Under a robotic mower, three blades whirl at 2,800 rpm; this part shields them at the sides and back, lets grass in at the front, and rides up over humps. It hangs from the motor's housing, whose underside is the datum, on four 3.5 mm screws at radius 28.9 mm, set at 45° to the direction of travel. Between the two lies a rubber bellows flange with four 6 mm holes, whose 2.5 mm outer band is to be squeezed to 2 mm. The blades turn 28 mm below the datum and reach 91.2 mm from the axis when they swing; their screw heads hang 2.7 mm lower. A 36 mm hub, fitted earlier, must pass through. When the head rises 22 mm, the chassis floor comes down to 2 mm below the datum, and side walls stand 105 mm from the axis. In front, the caster wheel swivels to within 99 mm of it. Wet grass and stones are normal. Make 30,000 a year.

The top plate lies 2 mm below the housing, exactly where the chassis floor stops it. Four 6 mm spigots bridge that gap through the bellows' holes: they set the rubber's squeeze at 0.5 mm and anchor it against being pulled out.

PP-GF30 takes knocks from stones and stays stiff in a thin bowl: 2.8 mm at the top, 2.6 mm at the foot of the rim. The rim is 93.5 mm in radius inside at blade height, so a swinging blade clears it by 2.3 mm. It reaches 5 mm below the blades, and so also below their screw heads. On a hump at the sides or back, the rim touches first and lifts the head; a narrow hump in front can reach the blades.

In front, a 94 mm mouth is cut back to 5 mm above the blades, because a full rim would bend the grass under them. Three slots of 8 to 9 mm on each side widen the intake behind a comb. The 39 mm eye passes the hub. The mould's parting steps up through mouth and comb, without slides.

The part in build123d (millimetres):

```python
"""Blade guard. Its rim reaches below the blades at the sides and the back. Four spigots pass through the bellows' flange and seat on the motor's housing.
The z axis is the cutter's axis, z = 0 is the ground at the middle cutting height, the housing's underside (the datum) is at z = 68, and the front is toward -y."""

import math
from build123d import *

CLEAR = 4
DRAFT = 1.5
FLOOR_Z = 88
STEPS = 5
STEP_RISE = 10
HEAD_SET = STEP_RISE * (STEPS - 1) / 2
HEAD_FLOAT = 2
CUT_Z = 40
HUB_D = 36
CUTTER_PCD = 30
CUP_Z = 68
CUP_SCREW_R = 28.9
GUARD_R, GUARD_Z, GUARD_LIP, GUARD_FOOT, GUARD_WALL, GUARD_SPIGOT = 96, FLOOR_Z - HEAD_SET - HEAD_FLOAT, CUT_Z + 5, CUT_Z - 5, 2.8, 6
GUARD_MOUTH, GUARD_SLOTS = 47, [(52, 61), (66, 75), (79, 87)]  # the grass enters between these x


def polar(radius, angle):
    return radius * math.cos(math.radians(angle)), radius * math.sin(math.radians(angle))


def lean(height, angle=DRAFT):
    return abs(height) * math.tan(math.radians(angle))


def contour(points, radius=0.0, grow=0.0, z=0.0):
    """The anticlockwise polygon at height z with round corners, grown all round."""
    corners, arcs = [Vector(*p, z) for p in points], []
    for a, b, c in zip([corners[-1], *corners], corners, [*corners[1:], corners[0]]):
        into, out = (b - a).normalized(), (c - b).normalized()
        n, m = Vector(into.Y, -into.X), Vector(out.Y, -out.X)
        mitre, turn = (n + m) / (1 + n.dot(m)), math.copysign(1, into.cross(out).Z)
        r = max(radius + turn * grow, 0.4) * turn if radius else 0
        centre = b + mitre * (grow - r)
        arcs.append([centre + way * r for way in (n, mitre.normalized(), m)])
    edges = []
    for arc, following in zip(arcs, [*arcs[1:], arcs[0]]):
        if radius:
            edges.append(Edge.make_three_point_arc(*arc))
        edges.append(Edge.make_line(arc[2], following[0]))
    return Wire(edges)


def ruled(*wires):
    """The body with straight sides through these outlines; fair curves are joined span to span."""
    if wires[0].edges()[0].geom_type == GeomType.BEZIER:
        return sewn([*(face for a, b in zip(wires, wires[1:]) for face in strip(a.edges(), b.edges())), Face(wires[0]), Face(wires[-1])])
    return Solid.make_loft(wires, True)


def block(points, radius, z0, z1, grow=0.0, draft=DRAFT):
    """A drafted extrusion that has the grown outline at z0 and narrows toward z1."""
    return ruled(contour(points, radius, grow, z0), contour(points, radius, grow - lean(z1 - z0, draft), z1))


def section(*points):
    """A half section through the axis, from (radius, z), or (radius, z, round) at a rounded corner."""
    face = Face(Wire.make_polygon([(p[0], 0, p[1]) for p in points]))
    for r, z, size in (p for p in points if len(p) == 3):
        face = face.fillet_2d(size, [face.vertices().sort_by_distance((r, 0, z))[0]])
    return face


def peg(d, z0, z1, draft=0.5):
    """A round boss or hole, d across at z0, that narrows toward z1."""
    return Solid.revolve(section((0, z0), (d / 2, z0), (d / 2 - lean(z1 - z0, draft), z1), (0, z1)), 360, Axis.Z)


def rod(d, z0, z1):
    return peg(d, z0, z1, 0)


def at(points, shape):
    return [Pos(*p) * shape for p in points]


CUT = Mode.SUBTRACT


def strip(one, other):
    return [Face.make_surface_from_curves(a, b) for a, b in zip(one, other)]


def sewn(faces):
    return Solid(Shell(faces)).fix()


CUTTER_SCREWS, CUP_SCREWS = ([polar(r, 45 + 90 * k) for k in range(4)] for r in (CUTTER_PCD / 2, CUP_SCREW_R))


def guard_slots():
    spans = [(-GUARD_MOUTH, GUARD_MOUTH), *GUARD_SLOTS, *((-b, -a) for a, b in GUARD_SLOTS)]
    return [block([(a, -140), (b, -140), (b, -20), (a, -20)], 0, GUARD_FOOT, GUARD_LIP, draft=3) for a, b in spans]


eye, under = HUB_D / 2 + 1.5, GUARD_Z - GUARD_WALL
with BuildPart() as guard:
    revolve(section((eye, GUARD_Z), (GUARD_R - 8, GUARD_Z, 6), (GUARD_R - 0.25, GUARD_Z - 7, 6), (GUARD_R + 0.2, GUARD_FOOT), (GUARD_R - 2.4, GUARD_FOOT), (GUARD_R - 3, GUARD_Z - 8.2, 3),
                    (GUARD_R - 9, under, 3), (eye, under)), Axis.Z)
    add(guard_slots(), mode=CUT)
    add(at(CUP_SCREWS, peg(GUARD_SPIGOT, GUARD_Z, CUP_Z, 2)))
    add(at(CUP_SCREWS, rod(CLEAR - 0.3, under, CUP_Z)), mode=CUT)

result = guard.part
```
